- Holds the still half of an optical encoder round a turning glass disc.
- Datum: seat on the motor z = 0, motor axis x = y = 0.
- Motor: register 21.98 across, 2 high, on a 77.6 mm deck. M3 screws at radius 33.5, at 90° and 270°. The base must turn at least 5° each way for setting, then lock.
- Disc: 40 mm, z = 11 to 12, on a 22 mm hub that starts at z = 3.
- Circuit board: 60 mm, underside at z = 14.6, on M2.5 screws at radius 25 (30°, 150°, 270°) and two 2.5 mm pins at radius 25 (345°, 110°).
- Emitter: can 4.7 across with a 5.4 mm flange, at radius 16.5, 310°. The flange's top is at z = 4.8. Its wires lead outward from a small board soldered under it, 5.6 mm wide, at z = 3.2 to 4, which reaches 11.3 mm outward from the can's middle.
- The gap between disc and sensor is 0.3 mm, set by a shim chosen under the hub.
- 90 °C; 20,000 a year.

The shim sets the disc's height; in this part the 0.3 mm gap hangs on one height, from the seat to the board. Five posts, a shroud and an emitter nest on one floor suit die casting in A380. Only what sets the gap and the centre is then milled: seat, bore and post tops at 14.6 mm.

The bore is 22 mm, a close turning fit on the register. Two curved slots, 3.4 mm wide, give 8° each way, more than the 5° asked.

The emitter enters from below and its flange seats on the nest's roof at z = 4.8. A 4.8 mm hole guides the can, and the window runs outward to let the wires go. The nest ends at 8.5, clear of the disc.

The shroud rises to 13 mm, past the disc's upper face, with an opening at the nest. Three posts are tapped. The other two are reamed to 2.49 mm, so that the pins hold by their press fit.

CAD program (CadQuery, mm):

```python
"""Encoder base."""

import math
import cadquery as cq

CORE_DRAFT = 2
STOCK = 0.5
CAST_R = 1
CORE_R = 0.6
LEAD_IN = 0.4
REAM_STOCK, REAM_RUNOUT = 0.2, 1
CLEAR = {2.5: 2.9, 3: 3.4, 4: 4.5, 6: 6.6}  # ISO 273 medium
PITCH = {2.5: 0.45, 3: 0.5, 4: 0.7, 5: 0.8}
REGISTER_D = 22
BASE_D, BASE_T, SHROUD_R, SHROUD_H, SHROUD_GAP = 75, 2.5, (21, 23.2), 13, 14
POST_R, POST_D, POST_ANGLES, POST_THREAD = 25, 7, (30, 150, 270), 7.5
PIN = (2.5, 6)
PIN_DEPTH = 4
PIN_ANGLES = (345, 110)
PIN_NIP = 0.01  # the pins' seats are reamed under size, as only the press holds them
SLOT_R = 33.5
SLOT_ARC = 16
SLOT_ANGLES = (90, 270)
TRACK_R, EMITTER_ANGLE, EMITTER_SEAT, NEST, NEST_H, WINDOW_W = 16.5, 310, 4.8, (9.4, 10), 8.5, 6.4
EMITTER_D = 4.7
EMITTER_PLAY = 0.1
EMITTER_BOARD = (8.5, 5.6, 0.8)
DISC_T = 1
DISC_SEAT = 11
OPTICAL_GAP = 0.3  # set with the motor's bearings preloaded; the rated thrust on its shaft closes it by 0.02, and as a pull opens it by 0.17 at most
MASK, DETECTOR = (6, 7, 0.5), (7, 9, 1.8)
POST_H = DISC_SEAT + DISC_T + OPTICAL_GAP + MASK[2] + DETECTOR[2]
CAP_DRAFT = 3


def slope(length, degrees=CORE_DRAFT):
    return length * math.tan(math.radians(degrees))


def polar(radius, degrees):
    return radius * math.cos(math.radians(degrees)), radius * math.sin(math.radians(degrees))


def half_section(*points):
    """A closed outline of (radius, z) points, to revolve about z."""
    return cq.Workplane("XZ").polyline(points).close()


def discs(z, diameter, spots=((0, 0),)):
    return cq.Workplane("XY", origin=(0, 0, z)).pushPoints(spots).circle(diameter / 2)


def drill_depth(size, thread):
    """How deep the tap drill's full diameter goes under a blind thread."""
    return thread + 2 * PITCH[size]


def tapped(size, thread):
    """A blind tapped hole that runs down from z = 0, with its drill's point."""
    core, depth = (size - PITCH[size]) / 2, drill_depth(size, thread)
    return half_section(
        (0, 0), (size / 2, 0), (size / 2, -thread), (core, -thread), (core, -depth), (0, -depth - slope(core, 20))
    ).revolve(360, (0, 0, 0), (0, 1, 0))


def reamed(size, depth, nip=0):
    """A blind pin hole that runs down from z = 0, with its drill's point."""
    seat, core, drilled = (size - nip) / 2, (size - REAM_STOCK) / 2, depth + REAM_RUNOUT
    return half_section(
        (0, 0), (seat, 0), (seat, -depth), (core, -depth), (core, -drilled), (0, -drilled - slope(core, 20))
    ).revolve(360, (0, 0, 0), (0, 1, 0))


def edges_at(part, z):
    return part.faces("|Z").filter(lambda f: abs(f.Center().z - z) < 0.01).edges()


POST_SPOTS, PIN_SPOTS = [polar(POST_R, a) for a in POST_ANGLES], [polar(POST_R, a) for a in PIN_ANGLES]
EMITTER_SPOT = polar(TRACK_R, EMITTER_ANGLE)


def emitter_window():
    """Open from below: the emitter's flange seats on its roof, and its board reaches out past the nest."""
    height = EMITTER_SEAT + STOCK
    mouth_w = WINDOW_W + 2 * slope(height, CAP_DRAFT)
    return (
        cq.Workplane("XY", origin=(TRACK_R + EMITTER_BOARD[0] / 2, 0, -STOCK))
        .slot2D(EMITTER_BOARD[0] + mouth_w, mouth_w)
        .workplane(offset=height)
        .slot2D(EMITTER_BOARD[0] + WINDOW_W, WINDOW_W)
        .loft()
        .rotate((0, 0, 0), (0, 0, 1), EMITTER_ANGLE)
    )


def slot_outline(z, middle, width):
    """A slot of the given width, bent along the setting circle."""
    start, end = middle - SLOT_ARC / 2, middle + SLOT_ARC / 2
    inner, outer = SLOT_R - width / 2, SLOT_R + width / 2
    (start_x, start_y), (end_x, end_y) = polar(SLOT_R, start), polar(SLOT_R, end)
    start_dx, start_dy = polar(width / 2, start - 90)
    end_dx, end_dy = polar(width / 2, end + 90)
    return (
        cq.Workplane("XY", origin=(0, 0, z))
        .moveTo(*polar(outer, start))
        .threePointArc(polar(outer, middle), polar(outer, end))
        .threePointArc((end_x + end_dx, end_y + end_dy), polar(inner, end))
        .threePointArc(polar(inner, middle), polar(inner, start))
        .threePointArc((start_x + start_dx, start_y + start_dy), polar(outer, start))
        .close()
        .val()
    )


def encoder_base_casting():
    """As it leaves the die: a floor with two setting slots, a shroud round the disc, five posts and the emitter's nest."""
    lean = slope(SHROUD_H - BASE_T)
    shroud = half_section(
        (SHROUD_R[0], BASE_T), (SHROUD_R[1], BASE_T), (SHROUD_R[1] - lean, SHROUD_H), (SHROUD_R[0] + lean, SHROUD_H)
    ).revolve(360, (0, 0, 0), (0, 1, 0))
    gap = (
        cq.Workplane("XY", origin=(SHROUD_R[0], 0, BASE_T))
        .rect(SHROUD_GAP, SHROUD_GAP)
        .extrude(SHROUD_H, taper=-CORE_DRAFT)
        .rotate((0, 0, 0), (0, 0, 1), EMITTER_ANGLE)
    )
    floor = discs(-STOCK, BASE_D).extrude(BASE_T + STOCK, taper=CORE_DRAFT)
    posts = discs(BASE_T, POST_D, POST_SPOTS + PIN_SPOTS).extrude(POST_H + STOCK - BASE_T, taper=CORE_DRAFT)
    nest = (
        cq.Workplane("XY", origin=(TRACK_R, 0, BASE_T))
        .placeSketch(cq.Sketch().rect(*NEST).vertices().fillet(2 * CAST_R))
        .extrude(NEST_H - BASE_T, taper=CORE_DRAFT)
        .rotate((0, 0, 0), (0, 0, 1), EMITTER_ANGLE)
    )
    casting = shroud.cut(gap).union(floor).union(posts).union(nest)
    casting = edges_at(casting, BASE_T).sort(lambda e: e.Length())[:-1].fillet(CORE_R)
    casting = casting.cut(emitter_window())

    casting = casting.cut(discs(-STOCK, REGISTER_D - 2 * STOCK).extrude(BASE_T + STOCK, taper=-CORE_DRAFT))
    for middle in SLOT_ANGLES:
        bottom = slot_outline(-STOCK, middle, CLEAR[3])
        top = slot_outline(BASE_T, middle, CLEAR[3] + 2 * slope(BASE_T + STOCK))
        casting = casting.cut(cq.Workplane(obj=cq.Solid.makeLoft([bottom, top], True)))
    return casting


BASE_BORE_CONTOUR = [(REGISTER_D / 2 + LEAD_IN, 0), (REGISTER_D / 2, LEAD_IN), (REGISTER_D / 2, BASE_T + 1)]

base = encoder_base_casting().intersect(
    half_section(*BASE_BORE_CONTOUR, (REGISTER_D / 2, POST_H), (BASE_D, POST_H), (BASE_D, 0)).revolve(
        360, (0, 0, 0), (0, 1, 0)
    )
)
for x, y in POST_SPOTS:
    base = base.cut(tapped(2.5, POST_THREAD).translate((x, y, POST_H)))
for x, y in PIN_SPOTS:
    base = base.cut(reamed(PIN[0], PIN_DEPTH, PIN_NIP).translate((x, y, POST_H)))
base = base.cut(discs(0, EMITTER_D + EMITTER_PLAY, [EMITTER_SPOT]).extrude(NEST_H))

result = base
```
